A spraying drone's frame is a ring of 40 × 40 mm box beams. Design one half of the clamp that joins two beams and an arm's root at each corner; the other half is its mirror image across the beams' mid-plane, but has the threads for the screws that draw the two together. The datum is where the side beam's axis (x) meets the arm's, in that plane. The side beam ends at x = -18, with M6 bolts at x = -50 and -26. The cross beam runs along y at x = 43 and ends at y = -27, with M6 bolts at y = -36 and -51. The arm's root is a 45 mm spigot at 48° to x, from 61 to 119 mm out, with an upright 6.2 mm hole at 89. Fittings above or below bolt on at x = -26 and +26. Cables pass between beams and spigot. Peak thrust bends the spigot with 217 N m about its middle. It is hosed down daily. We need 2,400 a year.

The shape is a thin shell with three mouths at odd angles, and 2,400 a year carry a die, so I cast it in A380 with 3.5 mm walls, 4 mm over the spigot, and 2.5° of draft. Holes are drilled and tapped afterwards in a jig. The channels have 0.2 mm of play to each side of a beam at their roof and, with the draft, about 1.1 mm at the split.

The face stops 0.5 mm short of the mid-plane, so the two halves close on beams and spigot before they touch.

Four ears for M5 screws flank the spigot at 71 and 107 mm. The bending gives 217 / 0.036 = 6.0 kN on a pair, or 3.0 kN a screw. At 3 N m a screw clamps with about 3 kN, so peak thrust uses all of it, and the beam bolts must help. A tapped M6 boss over the spigot takes a short screw that pegs it and reaches only 3.5 mm into its bore. A second tapped boss, at x = 26, hangs inside the cable room, where no beam reaches.

CAD program (FreeCAD, mm):

```python
"""Corner shell."""

import math
import FreeCAD as App
import Part
from FreeCAD import Vector

PITCH = {3: 0.5, 4: 0.7, 5: 0.8, 6: 1, 8: 1.25, 10: 1.5, 12: 1.75}
CLEARANCE = {3: 3.4, 4: 4.5, 5: 5.5, 6: 6.6}
DOWN = Vector(0, 0, -1)
SIDES = (1, -1)
DIAGONAL = 1950
MOTOR_XY = DIAGONAL / 2 * math.sqrt(0.5)
ARM_ANGLE = 48  # from the x axis
BEAM_W = 40
BEAM_H = 40
SIDE_Y, SIDE_END = 155, 190
CROSS_X = 251
NODE_X = MOTOR_XY - (MOTOR_XY - SIDE_Y) / math.tan(math.radians(ARM_ANGLE))  # where the arm's axis meets the side beam's
LEG_X, LEG_BOLT = 208, 26
SIDE_BOLT_X = 158
CROSS_BOLT_Y = (104, 119)
CAST_WALL, CAST_DRAFT, GATE_DRAFT, SPLIT = 3.5, 2.5, 1, 0.5  # each half of a clamp stands SPLIT off the middle
BLEND_R = 1  # at the feet of bosses and ears
CORNER_TOP = BEAM_H / 2 + CAST_WALL
CORNER_SIDE_MOUTH, CORNER_CROSS_MOUTH, CORNER_HUB, CORNER_HUB_HALF, CORNER_BEVEL = 150, 96, 53, 23, 15
SADDLE_FROM, SADDLE_TO, SADDLE_R = 37, 118, 26.5
CORNER_EAR_S, CORNER_EAR_T, CORNER_EAR_H, CORNER_EAR_W = (71, 107), 32, 10, 13  # for M5 screws at 3 N m
FORK_BOLT_S, BOLT_BOSS_Z, BOLT_BOSS_D = 89, 31, 14
LEG_BOSS_Z = 14.5
TUBE_D = 45


def polar(r, angle):
    return r * math.cos(math.radians(angle)), r * math.sin(math.radians(angle))


def grown(points, amount):
    """An anticlockwise polygon with its edges moved outward, all by one amount or each by its own."""
    count = len(points)
    amounts = amount if isinstance(amount, list) else [amount] * count
    lines = []
    for a, b, by in zip(points, points[1:] + points[:1], amounts):
        normal = Vector(b[1] - a[1], a[0] - b[0], 0).normalize()
        lines.append((normal.x, normal.y, normal.dot(Vector(a[0], a[1], 0)) + by))
    return [((c * q - r * b) / (a * q - p * b), (a * r - p * c) / (a * q - p * b)) for (a, b, c), (p, q, r) in zip(lines[-1:] + lines, lines)]


def outline(points, radius, z, inset=0):
    """A polygon with rounded corners, moved inward by inset."""
    corners = [Vector(x, y, z) for x, y in grown(points, -inset)]
    if not radius:
        return Part.makePolygon(corners + corners[:1])
    arcs = []
    for a, b, c in zip(corners[-1:] + corners, corners, corners[1:] + corners[:1]):
        u, v = (a - b).normalize(), (c - b).normalize()
        middle = (u + v).normalize()
        half = u.getAngle(v) / 2
        r = radius - inset if u.cross(v).z < 0 else radius + inset  # inner corners widen
        reach = r / math.tan(half)
        arcs.append(Part.Arc(b + u * reach, b + middle * (r / math.sin(half) - r), b + v * reach))
    edges = []
    for arc, following in zip(arcs, arcs[1:] + arcs[:1]):
        edges += [arc.toShape(), Part.LineSegment(arc.EndPoint, following.StartPoint).toShape()]
    return Part.Wire(edges)


def box_points(x0, x1, y0, y1):
    return [(x0, y0), (x1, y0), (x1, y1), (x0, y1)]


def post(place, d, z0, z1, draft):
    """A round post, d across at z0, that narrows towards z1."""
    tip = d / 2 - abs(z1 - z0) * math.tan(math.radians(draft))
    return Part.makeCone(d / 2, tip, abs(z1 - z0), Vector(*place, z0), Vector(0, 0, z1 - z0))


def block(points, z0, z1, radius=0, draft=0):
    """A prism on a polygon at z0 that narrows towards z1."""
    inset = (z1 - z0) * math.tan(math.radians(draft))
    return Part.makeLoft([outline(points, radius, z0), outline(points, radius, z1, inset)], True, True)


def round_top(shape, z, radius):
    return shape.makeFillet(radius, [e for e in shape.Edges if e.BoundBox.ZMin > z - 0.01])


def hole(at, d, depth):
    """A drilled hole; depth is that of its full diameter."""
    return Part.makeCylinder(d / 2, depth, Vector(*at), DOWN)


def tapped(at, size, depth):
    """A tapped through hole with depth of full thread."""
    return hole(at, size, depth + 2 * PITCH[size])


def on_arm(s, t=0):
    """A point of a corner shell, s along the arm and t to its left."""
    c, n = polar(1, ARM_ANGLE)
    return s * c - t * n, s * n + t * c


def on_frame(x, y):
    return x - NODE_X, y - SIDE_Y


ARM_AXIS = Vector(*on_arm(1), 0)
CORNER_EARS = [on_arm(s, b * CORNER_EAR_T) for s in CORNER_EAR_S for b in SIDES]
LEG_BOSS = on_frame(LEG_X + LEG_BOLT, SIDE_Y)


def turned(profile):
    """Revolves a profile of (s, radius) about the arm's axis."""
    points = [Vector(*on_arm(s), r) for s, r in profile]
    return Part.Face(Part.makePolygon(points + points[:1])).revolve(Vector(0, 0, 0), ARM_AXIS, 360)


def blend(shape, s, half):
    """Fillets the foot of what stands on the saddle within half of s."""
    feet = [e for e in shape.Edges
            if abs(e.CenterOfMass.dot(ARM_AXIS) - s) < half
            and all(abs(v.Point.distanceToLine(Vector(0, 0, 0), ARM_AXIS) - SADDLE_R) < 0.001 for v in e.Vertexes)]
    return shape.makeFillet(BLEND_R, feet)


def corner_plan(grow, past):
    """The channels for both beams and the room where they meet the arm, with the walls moved out by grow and the two mouths by past."""
    h, (c, n) = BEAM_W / 2, polar(1, ARM_ANGLE)
    points = [on_frame(CORNER_SIDE_MOUTH, SIDE_Y - h), on_frame(CROSS_X - h - CORNER_BEVEL, SIDE_Y - h), on_frame(CROSS_X - h, SIDE_Y - h - CORNER_BEVEL), on_frame(CROSS_X - h, CORNER_CROSS_MOUTH),
              on_frame(CROSS_X + h, CORNER_CROSS_MOUTH), on_arm(CORNER_HUB, (CORNER_HUB * c - (CROSS_X + h - NODE_X)) / n), on_arm(CORNER_HUB, CORNER_HUB_HALF), on_frame(SIDE_END + 2, SIDE_Y + h), on_frame(CORNER_SIDE_MOUTH, SIDE_Y + h)]
    return grown(points, [grow, grow, grow, past, grow, grow, grow, grow, past])


CORNER_PLAY = 0.2 + BEAM_H / 2 * math.tan(math.radians(CAST_DRAFT))


def corner_room():
    room = block(corner_plan(CORNER_PLAY, 8), 0, BEAM_H / 2, 3, CAST_DRAFT)
    room = round_top(room, BEAM_H / 2, 1.2)
    saddle = [(SADDLE_FROM + 4, 0), (SADDLE_FROM + 8, TUBE_D / 2), (SADDLE_TO + 8, TUBE_D / 2), (SADDLE_TO + 12, 0)]
    return room.fuse(turned(saddle)).removeSplitter()


def corner_holes():
    top = CORNER_TOP
    bolts = [on_frame(x, SIDE_Y) for x in (SIDE_BOLT_X, LEG_X - LEG_BOLT)] + [on_frame(CROSS_X, y) for y in CROSS_BOLT_Y]
    holes = [hole((*p, top), CLEARANCE[6], CAST_WALL + 1) for p in bolts]
    holes += [tapped((*on_arm(FORK_BOLT_S), BOLT_BOSS_Z), 6, BOLT_BOSS_Z - TUBE_D / 2), tapped((*LEG_BOSS, top), 6, top - LEG_BOSS_Z)]
    holes += [hole((*p, CORNER_EAR_H), CLEARANCE[5], CORNER_EAR_H) for p in CORNER_EARS]
    return holes


def corner_casting():
    part = block(corner_plan(CORNER_PLAY + CAST_WALL, 10), 0, CORNER_TOP, 5, CAST_DRAFT)
    part = round_top(part, CORNER_TOP, 2.5)
    x, y = on_frame(CORNER_SIDE_MOUTH, CORNER_CROSS_MOUTH)
    part = part.common(block(box_points(x, 200, y, 200), 0, CORNER_TOP, 0, GATE_DRAFT))
    saddle = [(SADDLE_FROM, 0), (SADDLE_FROM, TUBE_D / 2 - 2), (SADDLE_FROM + 5, SADDLE_R), (SADDLE_TO - 1.5, SADDLE_R), (SADDLE_TO, TUBE_D / 2 - 1), (SADDLE_TO, 0)]
    part = part.fuse(turned(saddle)).removeSplitter()
    reach = CORNER_EAR_T + CORNER_EAR_W / 2
    for s in CORNER_EAR_S:
        ears = block([on_arm(*p) for p in box_points(s - CORNER_EAR_W / 2, s + CORNER_EAR_W / 2, -reach, reach)], 0, CORNER_EAR_H, 6, CAST_DRAFT)
        part = blend(part.fuse(ears).removeSplitter(), s, CORNER_EAR_W / 2)
    boss = post(on_arm(FORK_BOLT_S), BOLT_BOSS_D, TUBE_D / 2 - 2, BOLT_BOSS_Z, 5)
    part = blend(part.fuse(boss).removeSplitter(), FORK_BOLT_S, BOLT_BOSS_D / 2)
    part = part.cut(corner_room())
    part = part.fuse(post(LEG_BOSS, 14, BEAM_H / 2 + 1, LEG_BOSS_Z, 5)).removeSplitter()
    return part.common(Part.makeBox(400, 400, 100, Vector(-200, -200, SPLIT)))


result = corner_casting().cut(corner_holes()).removeSplitter()
Part.show(result)
```
